The last link of a palletizing arm hangs from the forearm and carries the drive that turns the tool. Positions are from its pivot and middle plane: x rearward, y up, z near.

The forearm's end is 104 mm wide; its pin needs 50 mm bores with outer faces at z ±115, and six M6 on a 70 circle in the near one. A levelling rod's pin bears at (−295, 240, 94): spigot 25, six M6 on 60. The drive bolts on from below at x −225, y −105: pilot 160, flange 190, twelve M8 on 175. Its motor, 130 mm square, stands up to y 91, with plugs to reach. A cable bracket at z −92 takes M6 at (−153, −60) and (−117, −60) and M8 at (−135, −86). A harness clamp needs M8 on the far eye, and a 10 mm gauge pin enters at (−262, −85, 91). Payload 180 kg; rod force about 3.2 kN; 100 a year.

The loads are modest, but they meet in three planes: a wide fork, an upright drive and a rod on one side only. A sand casting in ductile iron joins them without welding and then only needs its seats machined.

The rod pulls on the near side, so only that side rises to it, as a frame 23 mm thick with a window. The far side is a low tine of the same thickness. Above it the motor stands open, so its plugs can be reached and it drops in from above.

The fork slot is 118 mm wide, 7 mm clear on each side of the forearm. Each pin bore is 56 mm long, which keeps the pin square under an offset payload.

Below, a ring 202 mm across surrounds the 160 mm bore, leaving metal outside the M8 threads. Side faces have 1.5° of draft, and the window 3°. The ring's flat upper and lower faces are drawn without any; the pattern must add the same 1.5° there, which is 2.6 mm of extra metal at the middle plane, 101 mm in from the rim.

The part in build123d (millimetres):

```python
"""Wrist housing."""

import math
from functools import cache
from build123d import *

FRONT_LEVER = (-295, 240)  # levelling rod's pin from the pivot
WRIST_OUT, WRIST_DOWN = 225, 105
DRAFT, STOCK = 1.5, 3
EDGE_BREAK = 0.5
PITCH = {3: 0.5, 4: 0.7, 5: 0.8, 6: 1, 8: 1.25, 10: 1.5, 12: 1.75, 16: 2, 20: 2.5}
ZERO_D, ZERO_DEPTH, ZERO_SEAT = 10, 15, 18  # each axis has a reamed hole in both its links; the two pins of a setting gauge enter them only at its zero
ROD_BEARING = (25, 47, 15)
LINK_SEAL = (50, 68, 8)
PIN_SPIGOT = 14
PIN_SCREWS = (30, 6, 0)
PIN_FACE = 100
WRIST_LUG = 94
WRIST_SLOT = 59
WRIST_TINE = 115
FORK_SCREWS = (35, 6, 0)
WRIST_BORE = 160
WRIST_SCREWS = (87.5, 12, 15)
WRIST_SEAT_H = 43
WRIST_CLAMP_AT = (0, 86, -88)
WRIST_CLAMP_LEAN = 30
LEAD_BRACKET_AT = (-135, -6)
LEAD_BRACKET_SCREWS = [(54, -18), (54, 18)]
LEAD_CLAMP_AT = 80
EYE = "eye"
CUT = Mode.SUBTRACT


def outline(*points):
    """A face, drawn anticlockwise. (x, y) is a corner, (x, y, r) a rounded one, (x, y, -c) a chamfered one; (x, y, r, EYE) wraps round a circle."""
    spots = [Vector(p[0], p[1]) for p in points]
    wraps = [p[2] if len(p) > 3 else 0 for p in points]
    headings = []
    for k, a in enumerate(spots):
        span = spots[(k + 1) % len(spots)] - a
        headings.append(math.atan2(span.Y, span.X) + math.asin((wraps[k] - wraps[(k + 1) % len(spots)]) / span.length))
    ends, edges = [], []
    for k, p in enumerate(points):
        before, after = (Vector(math.cos(h), math.sin(h)) for h in (headings[k - 1], headings[k]))
        size = p[2] if len(p) > 2 else 0
        if wraps[k]:
            a, b = (spots[k] + Vector(way.Y, -way.X) * size for way in (before, after))
        else:
            back = size * math.tan(math.radians(before.get_angle(after)) / 2) if size > 0 else -size
            a, b = spots[k] - before * back, spots[k] + after * back
        ends.append((a, b, before, size))
    for k, (a, b, before, size) in enumerate(ends):
        if size:
            edges.append(Edge.make_tangent_arc(a, before, b) if size > 0 else Edge.make_line(a, b))
        if (ends[(k + 1) % len(ends)][0] - b).length > 1e-6:
            edges.append(Edge.make_line(b, ends[(k + 1) % len(ends)][0]))
    return Face(Wire(edges))


def disc(radius, at=(0, 0)):
    return Pos(*at) * Face(Wire.make_circle(radius))


def prism(face, z0, z1):
    return Solid.extrude(Pos(0, 0, z0) * face, (0, 0, z1 - z0))


def spun(*points):
    """A profile of (radius, z) revolved about Z."""
    return Solid.revolve(Plane.XZ * outline(*points), 360, Axis.Z)


def tapered(face, z0, z1, edge=0, draft=DRAFT):
    """The face drawn from z0 to z1 with draft, its far edges rounded."""
    face = face if face.normal_at().Z * (z1 - z0) > 0 else -face
    solid = Solid.extrude_taper(Pos(0, 0, z0) * face, (0, 0, z1 - z0), draft)
    return solid.fillet(edge, [e for e in solid.edges() if abs(e.center().Z - z1) < 0.1]) if edge else solid


def slab(face, z0, z1, edge=0, parting=0):
    """A cast slab from z0 to z1, widest at the parting."""
    if z0 < parting < z1:
        return tapered(face, parting, z1, edge).fuse(tapered(face, parting, z0, edge))
    return tapered(face, z0, z1, edge) if parting <= z0 else tapered(face, z1, z0, edge)


def boss(radius, z0, z1, at=(0, 0), edge=2, parting=0):
    """A round cast boss, widest at the parting."""
    lean, widest = math.tan(math.radians(DRAFT)), min(max(parting, z0), z1)
    rim = [(radius - lean * (widest - z0), z0, edge), *([(radius, widest)] if z0 < widest < z1 else []), (radius - lean * (z1 - widest), z1, edge)]
    return Pos(*at) * spun((0, z0), *rim, (0, z1))


def faced(diameter, height=8):
    """Feature: a round machined face; what stands above it is cut away."""
    add(prism(disc(diameter / 2), 0, height), mode=CUT)


def bored(diameter, depth, lead=0.8):
    """Feature: a seat with a lead-in chamfer."""
    r = diameter / 2
    add(spun((0, -depth), (r, -depth), (r, -lead), (r + lead, 0), (0, 0)), mode=CUT)


def tapped(size, depth, above=0):
    """Feature: a blind thread, drilled two pitches deeper."""
    core, floor = (size - PITCH[size]) / 2, -depth - 2 * PITCH[size]
    add(spun((0, floor), (core, floor), (core, -depth), (size / 2, -depth), (size / 2, above), (0, above)), mode=CUT)


def blind(diameter, depth, above=0):
    """Feature: a plain hole that ends in the drill's point."""
    r = diameter / 2
    add(spun((0, -depth - 0.6 * r), (r, -depth), (r, above), (0, above)), mode=CUT)


def zero_hole():
    """Feature: the reamed hole for a pin of the setting gauge."""
    blind(ZERO_D, ZERO_DEPTH, 3)


def near(z, at=(0, 0)):
    """A face that looks toward +Z."""
    return Pos(*at, z)


def far(z, at=(0, 0)):
    """A face that looks toward -Z, z beyond the middle."""
    return Pos(*at, -z) * Rot(180, 0, 0)


def facing(origin, way, across=(0, 0, 1)):
    """A face at origin that looks along way; its x runs along across."""
    return Location(Plane(origin, x_dir=across, z_dir=way))


def pin_seat(face=PIN_FACE):
    """Feature: the machined face, spigot hole and threads for an overhung pin."""
    faced(face)
    bored(ROD_BEARING[0], PIN_SPIGOT + 2)
    with PolarLocations(*PIN_SCREWS):
        tapped(6, 14)


def flat_at(shape, place):
    """The flat face of a shape that lies at a place."""
    plane = Plane(place)
    level = [f for f in shape.faces().filter_by(GeomType.PLANE) if f.normal_at().dot(plane.z_dir) > 0.9999 and abs(plane.to_local_coords(f.center()).Z) < 0.01]
    return min(level, key=lambda f: (f.center() - plane.origin).length)


def break_rims(shape, places, size=EDGE_BREAK):
    """Feature: the broken outer edge of the cut face at each place."""
    chamfer([edge for place in places for edge in flat_at(shape, place).outer_wire().edges()], size)


WRIST_UNDER = facing((-WRIST_OUT, -WRIST_DOWN, 0), (0, -1, 0), (1, 0, 0))
WRIST_ZERO = near(WRIST_LUG - 3, (-262, -85))
WRIST_STUD = Rot(0, 0, WRIST_CLAMP_LEAN) * facing((0, 53, WRIST_CLAMP_AT[2]), (0, 1, 0))
BRACKET_SEAT = facing((*LEAD_BRACKET_AT, 2 - WRIST_LUG), (0, 0, -1), (0, -1, 0))
WRIST_RIMS = [near(WRIST_TINE), far(WRIST_TINE), near(WRIST_LUG, FRONT_LEVER), WRIST_UNDER]


@cache
def wrist_body():
    inner, outer = WRIST_LUG - 25, WRIST_LUG - 2
    frame = outline((-300, -102, 8), (-120, -102, 80), (0, 0, 50, EYE), (-72, 58, 60), (-205, 172, 200), (*FRONT_LEVER, 38, EYE), (-314, 150, 300))
    window = outline((-268, -64, 8), (-210, -64, 60), (-92, 8, 22), (-268, 160, 18))
    tine = outline((-280, -102, 8), (-120, -102, 80), (0, 0, 50, EYE), (-130, -40, 80), (-280, -58, 8))  # far side
    floor = outline((-180, -100), (-120, -100, 80), (-58, -72, 6), (-72, -46, 6), (-180, -70))
    with BuildPart() as body:
        add(tapered(frame, inner, outer, 5))
        add(tapered(window, outer + 1, inner - 1, draft=3), mode=CUT)
        add(tapered(tine, -inner, -outer, 5))
        add(slab(floor, -inner - 6, inner + 6))
        add(WRIST_UNDER * spun((0, -39), (101, -39, 5), (101, STOCK, 2), (0, STOCK)))
        add([boss(54, WRIST_SLOT, WRIST_TINE + STOCK), boss(54, -WRIST_TINE - STOCK, -WRIST_SLOT)])
        add(boss(42, inner - 3, WRIST_LUG + STOCK, FRONT_LEVER))
        add(WRIST_UNDER * prism(disc(WRIST_BORE / 2 - 4), -40, 10), mode=CUT)
    return body.part


with BuildPart() as housing:
    add(wrist_body())
    with Locations(WRIST_UNDER):
        faced(210)
        bored(WRIST_BORE, WRIST_SEAT_H + 2)
        with PolarLocations(*WRIST_SCREWS):
            tapped(8, 22)
    with Locations(near(WRIST_TINE), far(WRIST_TINE)):
        faced(112)
        bored(LINK_SEAL[0], WRIST_TINE)
    with Locations(near(WRIST_TINE)), PolarLocations(*FORK_SCREWS):
        tapped(6, 14)
    with Locations(near(WRIST_LUG, FRONT_LEVER)):
        pin_seat()
    with Locations(WRIST_STUD):
        tapped(8, 13, 1)
    with Locations(BRACKET_SEAT):
        with Locations(*LEAD_BRACKET_SCREWS):
            tapped(6, 13)
        with Locations((LEAD_CLAMP_AT, 0)):
            tapped(8, 13)
    with Locations(WRIST_ZERO):
        faced(ZERO_SEAT)
        zero_hole()
    break_rims(housing.part, WRIST_RIMS)

result = housing.part
```
